The rear of a robot's joint motor needs a part that closes it, holds the shaft's rear bearing and carries the brake. The datum is the motor housing's rear face; plus points to the brake.

1. Housing: 163 mm across, with a 140.6 mm bore 3.2 mm deep and six M5 threads, 10.5 mm deep, on a 152 mm circle from 0°.
2. Bearing: outer ring 78 × 10 mm, from −1 to +9 mm. It locates the shaft against a 290 N spring. The brake's 2 mm spigot closes its rear side.
3. Brake: 128 mm across, seated at +11 mm, 24 mm thick, 13 N m. Three M5 × 35 screws on a 116 mm circle at 60°, 180° and 300°.
4. The motor's plug, 15 mm wide, must pass at 90°, from 64.5 to 76.5 mm radius. A 3 mm sensor lead passes at 270°, at 66.5 mm radius.
5. All of it passes a 164 mm bore.
6. 1,000 a year.

The bearing must run true to the housing, so its seat and the register are turned on one axis, in 6061-T6. The register is 140.59 mm across and 3 mm long; the seat is 78.01 mm. Each fit has 0.01 mm of play.

The disc is 163 mm across and 14 mm thick over the register. The seat is 12 mm deep: 10 for the bearing and 2 for the brake's spigot. At its bottom a lip, 2 mm thick and 2 mm wide, stops the outer ring.

The brake's three screws find threads through the full 14 mm and use 11 of them. Its torque loads each with only 13 / 0.058 / 3 = 75 N. The six screws to the housing sit outside the brake, so it comes off without opening the motor.

Two notches, 20 mm wide and open to the rim, let the plug and the sensor lead pass. The plug's corners clear the round end by 0.4 mm.

The part in CadQuery (millimetres):

```python
"""End shield 50. The housing's rear face is at z = -61, and the brake lies toward -Z."""

import cadquery as cq

CLEARANCE = {5: 5.5}
LEAD_IN = 0.5
CENTRING = 0.01  # gauged play of the gear's register, the end shield, both bearings and the cam's seat: together they set the cam 0.03 off the gear's axis at most

SPIGOT = 2
SHIELD_LIP = 2  # the rear bearing locates the shaft, between the end shield's lip and the brake's spigot
SHIELD_SPIGOT, SHIELD_STEP = 3, 0.6  # the end shield's register: its length, and how much wider it is than the stator

pilot = 164
stator = (140, 96, 52)  # outside, bore, length
bearing = (6812, 60, 78, 10)  # number, bore, outside, width
brake = (128, 24)  # outside, length
socket = 12
shield_circle, shield_count, shield_size = 152, 6, 5
brake_circle, brake_count, brake_size, brake_start = 116, 3, 5, 60

z_stator = -5
z_shield = z_stator - stator[2] - 1
z_end = z_shield - SHIELD_SPIGOT
z_rear = z_shield - SHIELD_LIP - bearing[3]
z_brake = z_rear - SPIGOT
thickness = z_shield - z_brake

motor_socket = brake[0] / 2 + 0.5 + socket / 2
notch = 1.5 * socket + 2

base = cq.Workplane("XY", origin=(0, 0, z_brake))

# barrel and register
shield = (
    base.circle(pilot / 2 - 0.5)
    .extrude(z_end - z_brake)
    .faces(">Z").edges().chamfer(0.3)
    .faces(">Z").workplane()
    .circle((stator[0] + SHIELD_STEP - CENTRING) / 2)
    .extrude(SHIELD_SPIGOT)
    .faces(">Z").edges().chamfer(LEAD_IN)
)

# bearing seat and its lip
shield = (
    shield.copyWorkplane(base)
    .circle(bearing[2] / 2 - 2)
    .cutBlind(thickness)
    .copyWorkplane(base)
    .circle((bearing[2] + CENTRING) / 2)
    .cutBlind(thickness - SHIELD_LIP)
    .faces("<Z").edges().chamfer(LEAD_IN)
)

# slots from the leads' places out through the rim
shield = (
    shield.copyWorkplane(base)
    .pushPoints([(0, motor_socket + 12), (0, -motor_socket - 12)])
    .slot2D(24 + notch, notch, 90)
    .cutBlind(thickness)
)

# screws of the shield and of the brake
shield = (
    shield.copyWorkplane(base)
    .polarArray(shield_circle / 2, 0, 360, shield_count)
    .circle(CLEARANCE[shield_size] / 2)
    .cutBlind(thickness)
    .copyWorkplane(base)
    .polarArray(brake_circle / 2, brake_start, 360, brake_count)
    .circle(brake_size / 2)
    .cutBlind(thickness)
)

result = shield
```
